Pressing this small lever frees a locked pipe clamp. It sits inside the moving handle, a steel channel that is open upward. Datum: its 3 mm pivot rivet; x forward, y up.

The handle is 11 mm wide inside at the rivet, and its floor is 6 mm below. The floor rises forward to y = 0 at x = 25, where the inside is about 10.8 mm wide with 2.6 mm corner radii.

When locked, a spur on the toggle link, 5 mm thick, rests on the lever at (16, 10.4) with 122 N. As the lever lifts it, the contact rolls forward to x = 23. The lever turns 9.2°. A finger presses the rear end down, and with friction in the linkage the effort should stay under 90 N. The clamp gets wet and muddy. 10,000 a year.

The lever is a stop first and a lever second. Locked, it should pass most of the spur's 122 N to the handle's floor and not all of it through a 3 mm rivet. So I make it a channel, open downward, whose two walls stand on the floor under the nose. They touch it at the nose's front end, 24 mm ahead of the rivet, and the spur presses at 16 mm. So the floor takes 122 × 16/24 = 81 N and the rivet the other 41 N, which is only 3 MPa of shear across its two sections.

The nose narrows to 8 mm. At the full 10.4 mm its edges would ride about 1.5 mm up the floor's rounded corners.

The tail reaches 63 mm behind the rivet. Pressed at 60 mm, against a spur at 16 mm, it has a leverage of 3.75, so 122 N takes 33 N before friction. At that point 9.2° is nearly 10 mm of finger travel. The channel becomes shallow toward the rear and ends in a round paddle.

It is pressed from 1.5 mm C45, hardened and tempered so that the spur does not dent the nose, then zinc plated. At the rivet it has 0.3 mm of play a side.

CAD program (CadQuery, mm):

```python
"""Release lever. X is forward and Y up, but the origin is not the pivot rivet: that is at lever_pivot."""

import math

import cadquery as cq

lever_pivot = (35, -33.5)
rivet_play = 0.2
lever_rivet_d = 3
handle_t = 2
grip_half = 7.5
lever_t, lever_corner, tip_half = 1.5, 3.8, 4
lever_half = grip_half - handle_t - 0.3
lever_tail = (-28.5, lever_half + 0.1)
lever_stations = [
    [(-32, -44.5, lever_half), (-22, -40, 4.9), (-12, -37.6, 4.5), (0, -38, 4.4)],
    [(10, -37.3, 4.4), (20, -34.5, 4.8), (30, -30.3, lever_half), (40, -25.8, lever_half)],
    [(45, -24.2, 4.6), (50, -23.2, tip_half)], [(62, -22, tip_half)]]  # the nose lies under the link's spur
lever_edge = [(-30, -20, 0), (-30, -45, 0), (-20, -43, 20), (10, -41.8, 40), (34, -37.3, 10), (43, -35, 10), (60, -33.2, 1), (60, -20, 0)]


def rounded(*corners):
    """An outline from corners (x, y, radius); the first corner is sharp."""
    outline = cq.Workplane("XY", origin=(0, 0, -20)).moveTo(*corners[0][:2])
    for before, (x, y, radius), after in zip(corners, corners[1:], corners[2:] + corners[:1]):
        if radius:
            corner = cq.Vector(x, y)
            back = (cq.Vector(*before[:2]) - corner).normalized()
            ahead = (cq.Vector(*after[:2]) - corner).normalized()
            reach = radius / math.tan(back.getAngle(ahead) / 2)
            start, end = corner + back * reach, corner + ahead * reach
            outline = outline.lineTo(start.x, start.y).tangentArcPoint((end.x, end.y), relative=False)
        else:
            outline = outline.lineTo(x, y)
    return outline.close()


def sections(stations, far, corner):
    """Runs of sections (x, back, open side, half width, corner radius); each run starts where the last one ends."""
    return [[(x, back, far, half, corner) for x, back, half in before[-1:] + run] for before, run in zip([[], *stations], stations)]


def trough(runs, wall=0):
    """The body that a pressed channel wraps; with a wall, the room inside it."""
    lofts = []
    for run in runs:
        wires = []
        for x, back, far, half, corner in run:
            wire = (
                cq.Workplane("YZ", origin=(x, (back + far) / 2, 0))
                .rect(abs(back - far) - 2 * wall, 2 * (half - wall))
                .val()
            )
            wires.append(wire.fillet2D(corner - wall, wire.Vertices()))
        lofts.append(cq.Solid.makeLoft(wires))
    body = cq.Workplane(obj=lofts[0])
    for loft in lofts[1:]:
        body = body.union(cq.Workplane(obj=loft))
    return body


def channel(runs, wall):
    return trough(runs).cut(trough(runs, wall))


lever_runs = sections(lever_stations, -60, lever_corner)
form = channel(lever_runs, lever_t)
side = rounded(*lever_edge).extrude(40)
hole = (
    cq.Workplane("XY", origin=(0, 0, -20))
    .moveTo(*lever_pivot)
    .circle((lever_rivet_d + rivet_play) / 2)
    .extrude(40)
)
tail = (
    cq.Workplane("XZ")
    .center(lever_tail[0] + 100, 0)
    .slot2D(200, 2 * lever_tail[1])
    .extrude(70)
)

result = form.intersect(side).cut(hole).intersect(tail)
```
